Datum: on the ground under the drive axle; x forward, y left, z up; mm.
- Job: close the front and underside of a 69 kg outdoor robot, and carry its battery and electronics.
- Side plates: inner faces at y ±195.
- Battery: 10.5 kg, 112 x 300, centred at x -105, as low as 75 of ground clearance allows; two M6 rods at x -92, y ±159.
- Caster wheels behind it swing forward to x -294, and rise to z 162 when their beam rocks. Electronics sit above them, on 18 M4 screws.
- The caster beam's pivot pin has its shoulder at x -359, z 228; from there a 10 mm threaded end runs forward.
- Front face at x 127: bumper screws M6 at y ±110 and ±170, z 283, with its cable between them; sensors M18 at y ±119, z 353; socket M30 at z 171.
- A bumper knock pushes 1.1 kN rearward at y 170, and levers 0.77 kN forward at y 110.
- Road spray; the belly must drain.
- 100 a year.

The pan has to run low under the battery, high over the casters and upright at the nose. One 4 mm sheet of 5052-H32, 390 wide, does all three with five bends, so no cross seam faces the spray. It is laser-cut, bent at 5 mm inside radius and welded between the side plates.

The belly's underside lies at 96 mm, which leaves room for the rod ends above the 75 mm limit. Behind the battery the sheet steps up to 192, about 30 mm above the highest caster wheel. It then turns up once more, to take the pivot pin in a 10.5 mm hole.

The bumper's outer screws sit 25 mm from the welded edges, so the 1.1 kN push goes nearly straight into the side plates. The 0.77 kN pull acts 85 mm in, and the two together bend the sheet there with 29 N m. Carried by a strip only 120 mm wide, that is 92 MPa, under half of the sheet's yield strength of 193. The electronics screw into M4 threads in the sheet itself: 4 mm gives more than five turns, and saves 18 nuts under the floor. Two of these holes, the computer's at x -193, lie only 1 mm from the start of the step's bend, which would pull them oval if they were laser-cut with the rest. So these two are left out of the cutting, and are drilled and tapped from above after bending. The model shows the finished pan with all 18, so these two are taken out of its flat pattern. A 12 mm hole at the belly takes a drain.

The model, in FreeCAD:

```python
"""Floor pan."""

import FreeCAD as App
import Part
from FreeCAD import Vector

SIDES = (-1, 1)  # right, left
CLEAR = {3: 3.4, 4: 4.5, 5: 5.5, 6: 6.6, 8: 9}  # ISO 273 medium clearance holes
SONAR_Y = 119
SONAR_Z = 353
SOCKET_Z = 171
BUMPER_Z = 283
BUMPER_BOLTS = (-170, -110, 110, 170)
FRAME_IN = 195
SHEET_T = 4
SHEET_R = 5
FRONT_X = 127
CHIN_Z = 112
BELLY_X = 55
BELLY_Z = 96
STEP_X = -185
BAY_Z = 192
FRONT_TOP = 433
NOTCH_Z = 265
DRAIN_X = -20
GROMMET_HOLE = 10
CLAMP_X, BATTERY_ROD_Y = -92, 159  # x and y of the battery's two rods
BAY_FLOOR = BAY_Z + SHEET_T
UNITS = {  # flanged units: middle of the underside; length, width and height; sockets
    "right driver": ((-272, -148, BAY_FLOOR), (118, 76, 34), 5), "left driver": ((-272, 148, BAY_FLOOR), (118, 76, 34), 5),
    "computer": ((-264, -49, BAY_FLOOR), (130, 110, 55), 8), "relay": ((-272, 35, BAY_FLOOR), (110, 45, 70), 9),
    "first contactor": ((-310, 84, BAY_FLOOR), (46, 40, 52), 4), "second contactor": ((-238, 84, BAY_FLOOR), (46, 40, 52), 4),
}
CASTER_X = -415
BEAM_W = 104
PIVOT_Z = 228
BUSH_FLANGE = 2
PIVOT_SHIM, PIVOT_PLAY = (16.1, 22, 2), 0.15  # a pack at each bush, picked on the coated frame from 0.5 to 3.5 thick, takes up what folding and welding stray
CHEEK_X = CASTER_X + BEAM_W / 2 + BUSH_FLANGE + PIVOT_SHIM[2] + PIVOT_PLAY
X, Y, Z = Vector(1, 0, 0), Vector(0, 1, 0), Vector(0, 0, 1)


def holes(spots, way, d, depth):
    return [Part.makeCylinder(d / 2, depth, Vector(*at), way) for at in spots]


def folded(points, t, r):
    """The section of a sheet whose middle follows points, with inside radius r."""
    points = [Vector(x, 0, z) for x, z in points]
    normals = [(q - p).normalize().cross(Y) for p, q in zip(points, points[1:])]
    faces, starts, ends = [], [], []
    for side in SIDES:
        edges = []
        start = points[0] + normals[0] * (side * t / 2)
        starts.append(start)
        for p, m, n in zip(points[1:-1], normals, normals[1:]):
            bend = (r + t / 2) * (-1 if m.cross(n).y > 0 else 1)
            centre = p + (m + n) * (bend / (1 + m.dot(n)))
            reach = bend - side * t / 2
            first, last = centre - m * reach, centre - n * reach
            middle = centre - (m + n).normalize() * reach
            edges.append(Part.LineSegment(start, first).toShape())
            edges.append(Part.Arc(first, middle, last).toShape())
            start = last
        end = points[-1] + normals[-1] * (side * t / 2)
        edges.append(Part.LineSegment(start, end).toShape())
        ends.append(end)
        faces.append(edges)
    head = Part.LineSegment(*starts).toShape()
    tail = Part.LineSegment(*ends).toShape()
    return Part.Face(Part.Wire(faces[0] + [tail] + faces[1][::-1] + [head]))


def unit_holes(key):
    length, width, _ = UNITS[key][1]
    return [(i * (length / 2 + 6), k, 0) for i in SIDES for k in ((-width / 2 + 10, width / 2 - 10) if width > 70 else (0,))]


def unit_screws(keys):
    return [Vector(*UNITS[key][0]) + Vector(*at) for key in keys for at in unit_holes(key)]


h = SHEET_T / 2
path = [(FRONT_X - h, FRONT_TOP), (FRONT_X - h, CHIN_Z + h), (BELLY_X, BELLY_Z + h), (STEP_X + h, BELLY_Z + h), (STEP_X + h, BAY_Z + h), (CHEEK_X + h, BAY_Z + h), (CHEEK_X + h, NOTCH_Z + 20)]
floor = folded(path, SHEET_T, SHEET_R).translated(Y * -FRAME_IN).extrude(Y * (2 * FRAME_IN))

cuts = holes([(FRONT_X, s * SONAR_Y, SONAR_Z) for s in SIDES], -X, 18.5, SHEET_T)
cuts += holes([(FRONT_X, 0, SOCKET_Z)], -X, 30.5, SHEET_T)
cuts += holes([(FRONT_X, y, BUMPER_Z) for y in BUMPER_BOLTS], -X, CLEAR[6], SHEET_T)
cuts += holes([(FRONT_X, 0, BUMPER_Z)], -X, GROMMET_HOLE, SHEET_T)
cuts += holes([(CHEEK_X, 0, PIVOT_Z)], X, 10.5, SHEET_T)
cuts += holes(unit_screws(UNITS), -Z, 4, SHEET_T)  # M4; the computer's two at x -193 are not laser-cut, but drilled and tapped after bending
cuts += holes([(CLAMP_X, s * BATTERY_ROD_Y, BELLY_Z) for s in SIDES], Z, CLEAR[6], SHEET_T)
cuts += holes([(DRAIN_X, 0, BELLY_Z)], Z, 12, SHEET_T)

result = floor.cut(cuts)
Part.show(result)
```
